Slit rubber rings with fins do the scrubbing on a pool cleaner, and a drum has to carry them. Two identical drums share 122 mm of an 8 mm shaft, which has a flat 3 mm from its axis and turns them with 0.2 N m. Each drum takes two rings, 29.5 mm long, with an inner radius of about 25 mm. Both ends of a ring are pressed into the drum by thumb, as a dovetail tongue 8.4 mm wide at its foot, 22 mm from the axis. The rings mustn't slide off the brush's ends. At the brush's outer end, a pinion's hub, 14 mm across, reaches 11.5 mm inward over the shaft. The drum must neither float nor hold air as the cleaner sinks. That makes 80,000 drums a year.

Each drum is a cup, and two stand mouth to mouth on the shaft, so a single ABS moulding and a simple tool serve for both. Each is 61 mm long. A disc, 62 mm across and 2 mm thick, closes its outer end and stops the rings.

The drum tapers slightly from 50.8 mm, and its wall thins from 2.8 mm at the disc to 1.3 mm at the mouth, as the draft inside and outside requires. A dovetail groove along it holds the rings' tongues. The wall is thickened inward there.

The disc has a 16 mm recess, 11.5 mm deep, which clears the pinion's hub by 1 mm all round. Behind it sits an 8 mm long bore with a flat, 0.1 mm tight at its narrow end, so the cup pushes on and doesn't rattle. Four ribs carry the torque from hub to wall.

Four 8 mm holes in the disc let the drum flood and drain. Three lie 16 mm from the axis. The fourth, on the groove's side, lies at 15 mm, where it clears the thickened wall. Without it, a brush that stops with its groove up would have holes that reach only 4 mm above the axis, and each drum would hold about 35 cm³ of air. The cleaner's four drums would then lift it with 1.4 N, and it may weigh as little as 1.5 N in water.

The four holes don't let out quite all the air. At worst, when the brush stops with two holes equally high, about 11 cm³ stays in each drum, 0.4 N in all four. That leaves the cleaner at least 1.1 N, so it still sinks, and most of that air leaves at the brush's first turn.

The part in CadQuery (millimetres):

```python
"""Brush core. A cup with its end disc at z = 0; two stand mouth to mouth on a shaft."""

import math
import cadquery as cq

LEAST_DRAFT = 0.55
SHAFT_D = 8
SHAFT_FLAT = 3
HUB_X = 116.5
BRUSH_X = 6
CORE_LENGTH = 61
CORE_R = 25


def tan(degrees):
    return math.tan(math.radians(degrees))


def slab(x0, x1, y0, y1, z0, z1, draft=0.0):
    """A block with that plan at z0, that narrows toward z1."""
    less = abs(z1 - z0) * tan(draft)
    return (
        cq.Workplane("XY", origin=((x0 + x1) / 2, (y0 + y1) / 2, z0))
        .rect(x1 - x0, y1 - y0)
        .workplane(offset=z1 - z0)
        .rect(x1 - x0 - 2 * less, y1 - y0 - 2 * less)
        .loft(ruled=True)
    )


CORE_DISC, CORE_RECESS = 2, BRUSH_X + 2 * CORE_LENGTH - HUB_X


def dovetail(z0, z1, grow0, grow1):
    """The groove along a core, toward +x, in which the two ends of each ring are hooked."""
    start, end = [
        [(CORE_R + 1.5, -2 - g), (CORE_R + 1.5, 2 + g), (CORE_R - 3 - g, 4.2 + 1.5 * g), (CORE_R - 3 - g, -4.2 - 1.5 * g)]
        for g in (grow0, grow1)
    ]
    return (
        cq.Workplane("XY", origin=(0, 0, z0))
        .polyline(start).close()
        .workplane(offset=z1 - z0)
        .polyline(end).close()
        .loft(ruled=True)
    )


outside = [(8.2, 0), (CORE_R + 6, 0), (CORE_R + 6, CORE_DISC), (CORE_R + 0.4, CORE_DISC), (CORE_R - 0.3, CORE_LENGTH)]
inside = [(CORE_R - 1.6, CORE_LENGTH), (CORE_R - 2.4, CORE_DISC), (10.2, CORE_DISC), (9.9, CORE_RECESS + 2), (6.3, CORE_RECESS + 2), (6.1, CORE_RECESS + 8), (0, CORE_RECESS + 8), (0, CORE_RECESS), (8, CORE_RECESS)]
core = cq.Workplane("XZ").polyline(outside + inside).close().revolve(360, (0, 0), (0, 1))

rib = slab(9, CORE_R - 1, -0.75, 0.75, 1, CORE_RECESS + 1, draft=LEAST_DRAFT)
for a in range(45, 360, 90):
    core = core.union(rib.rotate((0, 0, 0), (0, 0, 1), a))

thickening = slab(CORE_R - 5.6, CORE_R + 2, -7.2, 7.2, 1, CORE_LENGTH, draft=LEAST_DRAFT).intersect(
    cq.Workplane("XY").circle(CORE_R - 0.8).extrude(CORE_LENGTH)
)
core = core.union(thickening).cut(dovetail(CORE_DISC, CORE_LENGTH, 0, 0.65))

# the drum floods and drains through these; the one on the groove's side lies further in, clear of the thickened wall
drains = (
    cq.Workplane("XY", origin=(0, 0, -1))
    .pushPoints([(15, 0), (0, 16), (-16, 0), (0, -16)])
    .circle(4)
    .extrude(CORE_DISC + 2)
)
core = core.cut(drains)

# the shaft's bore, with its flat toward -x
bore_r, flat = (SHAFT_D - 0.1) / 2, SHAFT_FLAT - 0.05
half_flat = math.sqrt(bore_r**2 - flat**2)
bore = (
    cq.Workplane("XY", origin=(0, 0, CORE_RECESS - 0.5))
    .moveTo(-flat, -half_flat)
    .threePointArc((bore_r, 0), (-flat, half_flat))
    .close()
    .extrude(9.5)
)
core = core.cut(bore)

result = core
```
